We need the housing of a frameless wheel motor that bolts to the side of a gearbox. All depths run back from the gearbox's mounting face, which lies at the bottom of a 92 mm bore, 2 deep. Around the shaft it has four M4 threads on an 84 circle.

The housing holds a stator 70 across and 18 long, whose rear end sits at 26. It also holds the rear shaft bearing, 28 x 8, whose front face is at 46; the front bearing is in the gearbox. The rotor runs inside the stator with an air gap of 0.6. An encoder reader 11 high stands at 46, on two M3 screws 23 off the axis and 14 apart.

Cables of 7 and 4 mm leave sideways at about 35. Behind the housing, at 60, comes a brake 76 across, held by three M4 screws on a 66 circle. Motor torque peaks at 3.5 N m. The motor must come off without opening the gearbox. It rides under an indoor robot, in dust; 200 a year.

With an air gap of 0.6 mm, stator and rear bearing must run true to the gearbox. The can is therefore turned from 6061, with the pilot, the 70.05 stator seat and the 28.01 bearing seat cut in one holding. Aluminium also leads the stator's heat away.

The pilot is 91.96 across and enters the 92 bore. The stator is bonded against a shoulder at 26. The bearing's outer ring slides in its seat, so fitting the motor puts no force through the balls.

Four screws pass through the full 60 mm length from behind, so the motor comes off a closed gearbox. On the 84 circle their 7 mm heads clear the 76 mm brake by 0.5. Such long 4.5 mm holes are drilled from both ends.

The rear floor is 14 thick, which leaves room for blind M4 threads for the brake. A 16 mm side hole takes a sealing insert round both cables and keeps the dust out.

The model, in OpenSCAD:

```openscad
// Motor can. The shaft's axis is z; the gearbox's mounting face lies at z = -20, and depths run from it toward -z.

$fn = 96;
eps = 0.01;

CLEAR_4 = 4.5;  // clearance hole
LEAD_IN = 0.5;  // chamfer on seats and bores
CORE_3 = 2.5;
CORE_4 = 3.3;
COVER_T = 22;
SEAT_FIT = 0.01;
SEAT_6001 = 28 + SEAT_FIT;  // bores H7: the inner rings are tight on their shafts, the outer rings slide
CAN_D = 92;
CAN_SINK = 2;
CAN_PCD = 84;
CAN_FLOOR = -66;
CAN_BACK = -80;
CAN_WAY_Z = -55;
CAN_WAY_D = 16;
CAN_Z = CAN_SINK - COVER_T;
STATOR_D = 70;
STATOR_Z = -46;
STATOR_LEAD_IN = 0.4;  // smaller, on the narrow step under the stator
BRAKE_PCD = 66;
READER_X = 23;

can_r = (CAN_D - 0.04) / 2;
back_r = 22 / 2;
seat_r = SEAT_6001 / 2;
seat_z = CAN_FLOOR - 8;
room_r = (STATOR_D - 2) / 2;
stator_r = (STATOR_D + 0.05) / 2;


module circle_of(d, angles, z = 0) {
    for (a = angles)
        rotate(a) translate([d / 2, 0, z]) children();
}


// A hole from the origin down into the piece.
module hole(d, depth = 16) {
    translate([0, 0, -depth]) cylinder(d = d, h = depth + eps);
}


// A tapped hole, below which the drill of that core size runs on by so many diameters and ends in its point.
module blind_hole(d, depth, core, run_on = 0.6) {
    drilled = depth + run_on * d;
    rotate_extrude()
        polygon([
            [0, eps], [d / 2, eps], [d / 2, -depth],
            [core / 2, -depth], [core / 2, -drilled],
            [0, -drilled - 0.3 * core]
        ]);
}


// The half section of the can, with a lead-in on every edge that stands out.
module section() {
    polygon([
        // outside, from the back up
        [can_r - LEAD_IN, CAN_BACK], [can_r, CAN_BACK + LEAD_IN],
        [can_r, CAN_Z - LEAD_IN], [can_r - LEAD_IN, CAN_Z],
        // stator's seat
        [stator_r + LEAD_IN, CAN_Z], [stator_r, CAN_Z - LEAD_IN],
        [stator_r, STATOR_Z],
        // room below the stator
        [room_r + STATOR_LEAD_IN, STATOR_Z], [room_r, STATOR_Z - STATOR_LEAD_IN],
        [room_r, CAN_FLOOR],
        // bearing's seat
        [seat_r + LEAD_IN, CAN_FLOOR], [seat_r, CAN_FLOOR - LEAD_IN],
        [seat_r, seat_z],
        // bore through the back
        [back_r + LEAD_IN, seat_z], [back_r, seat_z - LEAD_IN],
        [back_r, CAN_BACK + LEAD_IN], [back_r + LEAD_IN, CAN_BACK]
    ]);
}


module motor_can() {
    difference() {
        rotate_extrude($fn = 288) section();

        // brake's screws, from the back
        circle_of(BRAKE_PCD, [60, 180, 300], CAN_BACK)
            rotate([180, 0, 0]) blind_hole(4, 9.5, CORE_4);

        // reader's screws, in the floor
        for (s = [1, -1])
            translate([READER_X, s * 7, CAN_FLOOR]) blind_hole(3, 6.5, CORE_3);

        // from the back, so that a motor comes off a closed gearbox
        circle_of(CAN_PCD, [45:90:315], CAN_BACK)
            rotate([180, 0, 0]) hole(CLEAR_4, CAN_Z - CAN_BACK + eps);

        // for the motor and encoder cables
        translate([CAN_D / 2, 0, CAN_WAY_Z])
            rotate([0, 90, 0]) hole(CAN_WAY_D, 15);
    }
}


motor_can();
```
